Design the right-hand post of a small gantry that carries a gluing head. It stands outside the machine's base and holds one end of the cross beam. Measure from the lower front corner of its inner face: back, then up, in mm.

Base, on the inner face: M6 threads at 29 and 81 back, 25 and 72 up; 4 mm dowels at 55 back, 22 and 75 up; a 22 cable hole at 55, 48.

Beam, same face: M6 threads at 56 and 86 back, 352 and 443 up; dowels at (46, 352) and (42.5, 424.5); a 16 cable hole at (71, 431). The beam's top is at 454.

A rubber buffer on an M4 stud sits at (6, 409) and stops the carriage with 650 N. A front cover is held by two M4, 30 outward, 383 and 414 up. A thin cap closes the top.

Leads run up inside. Yearly need: 300.

A post that also hides cables should be a hollow section, so this is extruded 6063-T6, 35 × 110 mm and 454 mm long. The side walls are 6 mm. The end walls are 13 mm, because the buffer's stud, the cover's screws and the cap's M3 screws all need solid metal there.

Even if it took the buffer's 650 N alone, as a cantilever from the upper base screws, it would see 650 × 337 / 17,600 mm³ = 12 MPa in the plain section.

All M6 screws go in from outside. Their heads pass through 11 mm holes in the outer wall and clamp the inner wall. At each joint one dowel enters a round hole and the other a slot, so small errors in spacing don't jam. The inner face has two shallow grooves. The open foot is chamfered, and the bolted faces stay free of anodising for earthing.

The model, in CadQuery:

```python
"""Right column."""

import math
import cadquery as cq

PITCH = {3: 0.5, 4: 0.7, 5: 0.8, 6: 1, 8: 1.25, 10: 1.5}
CLEAR = {3: 3.4, 4: 4.5, 5: 5.5, 6: 6.6, 8: 9}
SPOTFACE = {3: 6, 4: 7.5, 5: 10, 6: 11}
DOWEL_SLIP, DOWEL_SLOT = 4.04, 2  # the piece that slips over a pair has a hole and a slot, with 0.02 of play after anodising
LEAD_IN = 0.3
DEBURR = 0.3
BASE_W = 660
BASE_Z = 20
SIDE_CABLE_D, SIDE_CABLE_Z = 22, 48
COLUMN_W, COLUMN_D, COLUMN_Y, COLUMN_TOP = 35, 110, 498, 474
COLUMN_H = COLUMN_TOP - BASE_Z
COLUMN_WALL, COLUMN_END_WALL = 6, 13
COLUMN_GROOVE_AT, COLUMN_GROOVE = 15, (4, 2.5)
COLUMN_MID = COLUMN_Y + COLUMN_D / 2
COLUMN_SCREWS = [(COLUMN_MID + dy, z) for dy in (-26, 26) for z in (25, 72)]
COLUMN_DOWELS = [(COLUMN_MID, z) for z in (22, 75)]
CAP_SCREWS = [(COLUMN_W - 8, 8), (COLUMN_W - 8, COLUMN_D - 8)]
BEAM_COVER_SCREWS = [(BASE_W / 2 + COLUMN_W - 5, z) for z in (403, 434)]
SEAT_Z = 3
RAIL_OFFSET = 35.5
BIG_BLOCK_H = 28
SADDLE_Z, SADDLE_T = SEAT_Z + BIG_BLOCK_H, 8
X_FACE_Y = 539
X_BELT_Z = 409
BEAM_PORTS = [(v, w) for v in (-37, 54) for w in (-15, -45)]
BEAM_DOWELS = [(-37, -5), (RAIL_OFFSET, -1.5)]
BEAM_CABLE_AT = (42, -30)
BEAM_CABLE_D = 16

# Workplanes on the column's faces, with their normals out of the material
INNER = cq.Workplane("ZY")  # its points are (z, y)
OUTER = cq.Workplane("YZ", origin=(COLUMN_W, 0, 0))
FRONT = cq.Workplane("XZ")
TOP = cq.Workplane("XY", origin=(0, 0, COLUMN_H))


def moved(spots, da=0, db=0):
    return [(a + da, b + db) for a, b in spots]


def flipped(spots):
    """Points (y, z) as the inner face's workplane takes them."""
    return [(z, y) for y, z in spots]


def drilled(body, face, points, d, depth):
    return body.copyWorkplane(face).pushPoints(points).hole(d, depth)


def tapped(body, face, points, m, depth):
    """Blind threads at their major diameter, with two and a half pitches of core hole under them."""
    body = drilled(body, face, points, m, depth)
    return drilled(body, face, points, round(m - PITCH[m], 1), depth + 2.5 * PITCH[m])


def dowel_holes(body, face, points, depth):
    """What slips over a pair of dowels: a hole with a lead-in, and a slot that points at it."""
    (a0, b0), (a1, b1) = points
    angle = math.degrees(math.atan2(b1 - b0, a1 - a0))
    return (
        body.copyWorkplane(face)
        .pushPoints(points[:1])
        .cskHole(DOWEL_SLIP, DOWEL_SLIP + 2 * LEAD_IN, 90, depth)
        .copyWorkplane(face)
        .pushPoints(points[1:])
        .slot2D(DOWEL_SLOT + DOWEL_SLIP, DOWEL_SLIP, angle)
        .cutBlind(-depth)
    )


def beam_on_column(spots):
    """Places of the beam's section, on a column's inner face."""
    return [(X_FACE_Y - w - COLUMN_Y, X_BELT_Z + v - BASE_Z) for v, w in spots]


def column_profile():
    """The right column, whose inner face is x = 0."""
    cavity = (
        cq.Workplane("XY", origin=(COLUMN_WALL, COLUMN_END_WALL, 0))
        .box(COLUMN_W - 2 * COLUMN_WALL, COLUMN_D - 2 * COLUMN_END_WALL, COLUMN_H, centered=False)
        .edges("|Z")
        .fillet(3)
    )
    body = (
        cq.Workplane("XY")
        .box(COLUMN_W, COLUMN_D, COLUMN_H, centered=False)
        .edges("|Z")
        .fillet(1)
        .cut(cavity)
    )
    for y in (COLUMN_GROOVE_AT, COLUMN_D - COLUMN_GROOVE_AT - COLUMN_GROOVE[0]):
        groove = cq.Workplane("XY", origin=(0, y, 0)).box(
            COLUMN_GROOVE[1], COLUMN_GROOVE[0], COLUMN_H, centered=False
        )
        body = body.cut(groove)
    # Rounds every corner of the grooves, as an extrusion die needs
    grooves = cq.selectors.BoxSelector(
        (-1, COLUMN_GROOVE_AT - 1, -1),
        (COLUMN_GROOVE[1] + 1, COLUMN_D - COLUMN_GROOVE_AT + 1, COLUMN_H + 1),
    )
    return body.edges("|Z").edges(grooves).fillet(0.5)


COLUMN_BOLTS = moved(COLUMN_SCREWS, -COLUMN_Y) + beam_on_column(BEAM_PORTS)
COLUMN_DOWEL_PAIRS = [moved(COLUMN_DOWELS, -COLUMN_Y), beam_on_column(BEAM_DOWELS)]
X_BUFFER = (20, SADDLE_Z + SADDLE_T / 2)


def make_right_column():
    column = column_profile().faces("<Z").edges().chamfer(DEBURR)
    column = (
        column.copyWorkplane(OUTER)
        .pushPoints(COLUMN_BOLTS)
        .cboreHole(CLEAR[6], SPOTFACE[6], COLUMN_WALL + 2)
    )
    for dowel_pair in COLUMN_DOWEL_PAIRS:
        column = dowel_holes(column, INNER, flipped(dowel_pair), COLUMN_WALL)
    column = drilled(column, INNER, [(SIDE_CABLE_Z, COLUMN_D / 2)], SIDE_CABLE_D, COLUMN_WALL)
    column = drilled(column, INNER, flipped(beam_on_column([BEAM_CABLE_AT])), BEAM_CABLE_D, COLUMN_WALL)
    column = tapped(column, INNER, flipped(beam_on_column([X_BUFFER])), 4, 8)
    column = tapped(column, FRONT, moved(BEAM_COVER_SCREWS, -BASE_W / 2, -BASE_Z), 4, 8)
    column = tapped(column, TOP, CAP_SCREWS, 3, 8)
    return column


result = make_right_column()
```
